Two side covers per robot, 1,600 a year, close the forearm's aluminium sides. Behind one runs a small belt drive, behind the other lie a motor's end and cables.

Datum: the wrist axis on the side's flat seat; positions are (rearward, up) in mm.
- The side's outline is an arc of 45 radius round the wrist axis. It deepens to about 55 above and below, and ends square at 268. The belt's side is a drafted casting: there all but the square end lies 1.7 further in.
- At 268 the arm's tube begins; its face stands up to 9 above the seat.
- On the motor's side a dowel of 8 diameter at (-34, 0) stands 5 out of the seat.
- M3 threads: (-16, ±34.5), (42, ±22.5), (122, ±47) and (253, ±44).
- A pulley of 15 radius turns about the wrist axis, up to 13.25 above the seat. At (154.5, 0) a shaft or a motor's end reaches 13.
- The arm works at 5 to 40 °C, dry, and the covers are in view. Flame-retardant material.
- Removable with a hex key.

Top and bottom are alike, so a single shape turned over serves both sides from one injection tool. It is PC-ABS V0 in its final colour, with a 2.5 mm wall.

At the wrist the rim lies 1.8 inside the forearm's outline on the motor's side, but under 0.1 inside it on the belt's, where the screws' play can carry it 0.2 past the edge. The cover is about 310 long, ends 0.8 short of the tube and clears the dowel by 2. At 17 high its ceiling is 14.5 above the seat. That leaves just 1.25 over the pulley, so flatness of the top is a moulding check. A 15 mm chamfer above a 6.5 skirt keeps the forearm slim.

Length is the moulding's problem. The end screws are 269 apart: 0.1% of spread in shrinkage is 0.27, and 20 K of warmth adds as much against aluminium. I therefore make the holes 3.6 for M3, which gives 0.3 to each side at both ends. Heads sit on 4 mm floors in eight drafted wells of 6.5.

The model, in build123d:

```python
"""Forearm cover."""

import math
from collections import namedtuple
from functools import cache
from build123d import *

SHOULDER_REACH, SHOULDER_HEIGHT = 25, 400
UPPER_ARM = 560
ELBOW_RISE = 40
FOREARM = 515
J2 = Vector(0, -SHOULDER_REACH, SHOULDER_HEIGHT)
J3 = J2 + (0, 0, UPPER_ARM)
J5 = J3 + (0, -FOREARM, ELBOW_RISE)
CLEARANCE = {2.5: 2.9, 3: 3.4, 4: 4.5, 5: 5.5, 6: 6.6}
COUNTERBORE = {3: 6.5, 4: 8, 5: 10, 6: 11}
DRAFT = math.tan(math.radians(1.1))


def even(count, first=0):
    return tuple(first + 360 * k / count for k in range(count))


Reducer = namedtuple("Reducer", "outer ring hub height screw ring_circle ring_angles hub_circle hub_angles pilot teeth shaft bore reach pilot_height", defaults=[3])
REDUCER_4 = Reducer(90, 19, 72, 29, 3, 84, even(12, 15), 62, even(8, 22.5), 50, 51, 30, 21, 15)


def polar(radius, angles, centre=(0, 0)):
    return [(centre[0] + radius * math.cos(math.radians(a)), centre[1] + radius * math.sin(math.radians(a))) for a in angles]


def above_below(*spots):
    return [(a, side * b) for a, b in spots for side in (1, -1)]


J4_HUB = -70
J4_RING = J4_HUB - REDUCER_4.height
J4 = J3 + (0, J4_RING, ELBOW_RISE)
TUBE_FRONT = -148
FOREARM_REAR = J4.Y + TUBE_FRONT - J5.Y
TIP_RADIUS = 45
FOREARM_TOP = [(130, 55.5, 1500), (240, 55.5, 100)]
FOREARM_REAR_HALF = 49
FOREARM_COVER_SCREWS = above_below((-16, 34.5), (122, 47), (253, 44))
FOREARM_COVER_POSTS = above_below((42, 22.5))
FOREARM_COVER_HOLE = 3.6  # ISO 273 coarse, for the long moulding's shrinkage
COVER_WALL, COVER_FLOOR = 2.5, 4


def point(axis, level, a=0, b=0):
    return Vector({"X": (level, a, b), "Y": (a, level, b), "Z": (a, b, level)}[axis[-1]])


def outward(way):
    return point(way, -1 if way[0] == "-" else 1)


def on(way, level, spot=(0, 0)):
    """The plane at that level and spot which looks along way, such as "-X"."""
    return Plane(point(way, level, *spot), x_dir=point(way, 0, 1, 0), z_dir=outward(way))


def rounded(corners):
    """The circles that round the corners (a, b, radius) of a polygon, given anticlockwise. A hollow corner's radius comes out negative."""
    circles = []
    for before, (a, b, radius), after in zip(corners[-1:] + corners[:-1], corners, corners[1:] + corners[:1]):
        back, ahead = (Vector(p[0] - a, p[1] - b).normalized() for p in (before, after))
        centre = Vector(a, b) + (back + ahead).normalized() * (radius / math.sin(math.radians(back.get_angle(ahead)) / 2))
        circles.append((centre.X, centre.Y, radius if ahead.cross(back).Z > 0 else -radius))
    return circles


def leaving(circles):
    """The angle at which a taut string leaves each circle for the next."""
    return [math.atan2(q[1] - p[1], q[0] - p[0]) - math.acos((p[2] - q[2]) / math.dist(p[:2], q[:2])) for p, q in zip(circles, circles[1:] + circles[:1])]


def drawn_in(circles, inset, least):
    """The outline that lies inset inside this one, with no corner sharper than least."""
    normals, inner = leaving(circles), []
    for k, (a, b, r) in enumerate(circles):
        shift = min(r - inset - least, 0) / (1 + math.cos(normals[k] - normals[k - 1]) + 1e-9)
        inner.append((a + shift * (math.cos(normals[k - 1]) + math.cos(normals[k])), b + shift * (math.sin(normals[k - 1]) + math.sin(normals[k])), max(r - inset, least)))
    return inner


def outline(axis, level, circles, inset=0):
    """The face that a string encloses when it is drawn anticlockwise round circles (a, b, radius); it runs inside those of negative radius."""
    circles = [(a, b, r - inset) for a, b, r in circles]
    if len(circles) == 1:
        return Face(Wire.make_circle(circles[0][2], on(axis, level, circles[0][:2])))
    normals = leaving(circles)
    touch = lambda c, angle: point(axis, level, c[0] + c[2] * math.cos(angle), c[1] + c[2] * math.sin(angle))
    edges = []
    for k, circle in enumerate(circles):
        first, last = normals[k - 1], normals[k]
        sweep = (last - first) % math.tau if circle[2] > 0 else -((first - last) % math.tau)
        edges += [Edge.make_three_point_arc(touch(circle, first), touch(circle, first + sweep / 2), touch(circle, last)),
                  Edge.make_line(touch(circle, last), touch(circles[(k + 1) % len(circles)], last))]
    return Face(Wire(edges))


def slab(axis, circles, *stations):
    """An outline drawn along the axis through stations: a level, or (level, inset)."""
    return Solid.make_loft([outline(axis, s[0], circles, s[1]).outer_wire() if isinstance(s, tuple) else outline(axis, s, circles).outer_wire() for s in stations], ruled=True)


def at_level(edges, axis, level):
    along = outward(axis[-1])
    return edges.filter_by(lambda e: all(abs((e @ t).dot(along) - level) < 1e-3 for t in (0, 0.4, 1)))


def forearm_outline(rear, corner):
    """Side view of the forearm and its covers: round about the wrist axis, deepest about three quarters of the way back."""
    top = [(-TIP_RADIUS, TIP_RADIUS - 3, 1), *FOREARM_TOP, (rear, FOREARM_REAR_HALF, corner)]
    circles = rounded([(y, -z, r) for y, z, r in top] + top[::-1])
    return [(0, 0, TIP_RADIUS), *circles[1:-1]]


def crowned(rim, skirt, height, bevel, inset, crown=None):
    """A skirt, a broad chamfer and a flat, with both creases rounded; with an inset, the room under them."""
    waist = outline("Z", skirt - 0.4 * inset, rim, inset + 2 * DRAFT * skirt)
    with BuildPart() as body:
        loft([outline("Z", 0, rim, inset), waist, outline("Z", height - inset, drawn_in(rim, bevel + 0.4 * inset, 9 - inset))], ruled=True)
        if crown:
            add(slab("X", [(crown[0], height - 0.5 - crown[1], crown[1] - inset)], -150, 150), mode=Mode.INTERSECT)
        top = body.faces().sort_by(lambda f: f.center().Z)[-1] if not crown else body.faces().filter_by(GeomType.CYLINDER).sort_by(SortBy.AREA)[-1]
        fillet(top.edges(), 12 - inset)
        fillet(at_level(body.edges(), "Z", skirt - 0.4 * inset), 6 - inset)
    return body.part


def with_wells(skin, room, spots, size, height, notches=(), hole=None):
    """notches: the way in which each well opens through the skirt, if it does."""
    well, ways = COUNTERBORE[size] / 2, dict(zip(spots, notches))
    shapes = [[(*spot, well), (*polar(12, [ways[spot]], spot)[0], well + 0.5)] if ways.get(spot) is not None else [(*spot, well)] for spot in spots]
    with BuildPart() as outside:
        add(skin)
        add([slab("Z", shape, COVER_FLOOR, (height + 1, -height * DRAFT)) for shape in shapes], mode=Mode.SUBTRACT)
        add([slab("Z", [(*spot, (hole or CLEARANCE[size]) / 2)], -1, COVER_FLOOR + 1) for spot in spots], mode=Mode.SUBTRACT)
    with BuildPart() as inside:
        add(room)
        add([slab("Z", shape, (-1, -1.7), (height + 1, -1.7 - height * DRAFT)) for shape in shapes], mode=Mode.SUBTRACT)
    return outside.part, inside.part


@cache
def forearm_cover_bodies():
    rim = [(a, b, r - 1.8) for a, b, r in forearm_outline(FOREARM_REAR + 1, 12)]
    skin, room = (crowned(rim, 6.5, 17, 15, inset) for inset in (0, COVER_WALL))
    return with_wells(skin, room, FOREARM_COVER_SCREWS + FOREARM_COVER_POSTS, 3, 17, hole=FOREARM_COVER_HOLE)


def hollowed(skin, room):
    with BuildPart() as cover:
        add(skin)
        add(room, mode=Mode.SUBTRACT)
    return cover.part


result = hollowed(*forearm_cover_bodies())
```
